Two small levers in a camera lens swing on one axle, which this part provides. It is fixed in a steel bracket 0.8 mm thick, through a 1.6 mm hole. Taking the bracket's inner face as zero, the levers follow side by side, each of 0.8 mm sheet with a 2.5 mm hole, and both must turn freely and independently.

The outer of the two, a crank, brings up to 6 N across the axle; it swings 26°, the other 15°, once for each exposure. There is no oil.

Beyond the levers 2.2 mm is free before the light path begins, and the tip of a moving rod passes 4.4 mm from the axle's centre. Behind the bracket there is also 2.2 mm. The axle must not come loose or pinch the levers when it is fixed. One per lens, 12,000 a year.

If riveting could squeeze the levers, every axle would need adjusting. A shoulder prevents that. It is 2.4 mm thick and 1.69 mm long, and seats on the bracket, so two levers of 0.8 mm always keep 0.09 mm of side play.

A 1.6 mm tenon passes through the bracket and is closed behind it to a head 2.4 mm across and 0.7 mm high. The crank's 6 N acts about 1.3 mm from the bracket: 7.8 N mm, or some 19 MPa in the tenon.

The material is C260 brass, cold headed. It is soft enough to rivet without bending the bracket, and runs dry against steel. The large head, 5.6 mm across and 0.7 mm high, keeps the levers flat. Its 2.8 mm radius stays clear of the rod that passes at 4.4 mm.

The part in CadQuery (millimetres):

```python
"""Crank rivet."""

import cadquery as cq

EDGE = 0.2
SHEET = 0.8
FLOAT = 0.03
BOSS_R = 2.8
RIVET_D, RIVET_SHOULDER, RIVET_HEAD_H, RIVET_GRIP = 1.6, 2.4, 0.7, 2 * SHEET + 3 * FLOAT

result = (
    cq.Workplane("XY", origin=(0, 0, -RIVET_GRIP - RIVET_HEAD_H))
    .circle(BOSS_R)
    .extrude(RIVET_HEAD_H)
    .faces(">Z")
    .workplane()
    .circle(RIVET_SHOULDER / 2)
    .extrude(RIVET_GRIP)
    .faces(">Z")
    .workplane()
    .circle(RIVET_D / 2)
    .extrude(SHEET)
    .faces(">Z")
    .workplane()
    .circle(RIVET_SHOULDER / 2)
    .extrude(RIVET_HEAD_H)
    .faces("<Z or >Z")
    .edges()
    .chamfer(EDGE)
)
```
